A garden cart's steering turns on three upright pivots, each a steel tube with a 19 mm steel pin inside. I need the bearing for the tube's ends: six per cart, 180,000 a year, all identical.

The tube is 24 mm inside and 28 mm outside, with its end sawn square. The pin swings up to 45 degrees each way, slowly. A steel collar, 25 mm outside, or on the middle pivot a flat steel plate, runs against the end of the pivot, and must not rub on the tube. On bumps one bearing takes 1.9 kN sideways and 1.8 kN along the pin. With the handle forced against the steering stop, one takes 4.8 kN sideways without turning. Nobody will ever grease it, and mud and water will reach it. It must stay put in the tube without extra pieces.

Acetal runs on steel without grease and doesn't rust, and at this volume an injection-moulded flanged bush is one cheap shot.

The body is 24.1 mm across, a light press in the 24 mm tube, and 10 mm long with a lead-in at its end. The bore starts at 19.3 mm, which leaves the pin free after the press has closed it a little. It opens with 0.6 degrees of draft, so the core pulls out. The gripping outside has no draft, and is formed by mould halves that open sideways.

The 2 mm flange, 27 mm across, keeps the collar off the tube and stays inside the tube's outline. Side load gives 1,900 N / (19 × 12 mm), about 8 MPa, on bumps and 21 MPa against the stop, a third of acetal's yield. The collar presses on the flange with about 9 MPa. The collar or plate also traps the bush in place.

CAD program (OpenSCAD, mm):

```openscad
// Steering bush. Pressed in, with a lead-in. Its flange is the thrust face, and is trapped by the piece that runs on it.

$fn = 96;

BUSH_DRAFT = 0.6;  // of the moulded bushes
AXLE_D = 19;
SLEEVE_BORE = 24;

// the bushes
LINER_BORE = AXLE_D + 0.3;
LINER_D = SLEEVE_BORE + 0.1;
LINER_L = 10;
THRUST_D = 27;
THRUST_T = 2;

// A moulding, from its outside (radius, z). The bore is at its size at the lower end, and opens upward with draft.
module bush(outside, bore) {
    foot = outside[0][1];
    top = outside[len(outside) - 1][1];
    rotate_extrude()
        polygon(concat(
            [[bore / 2, foot]],
            outside,
            [[bore / 2 + (top - foot) * tan(BUSH_DRAFT), top]]
        ));
}

r = LINER_D / 2;

bush([
    [THRUST_D / 2, -THRUST_T],
    [THRUST_D / 2, 0],
    [r, 0],
    [r, LINER_L - 1],
    [r - 0.4, LINER_L]
], LINER_BORE);
```
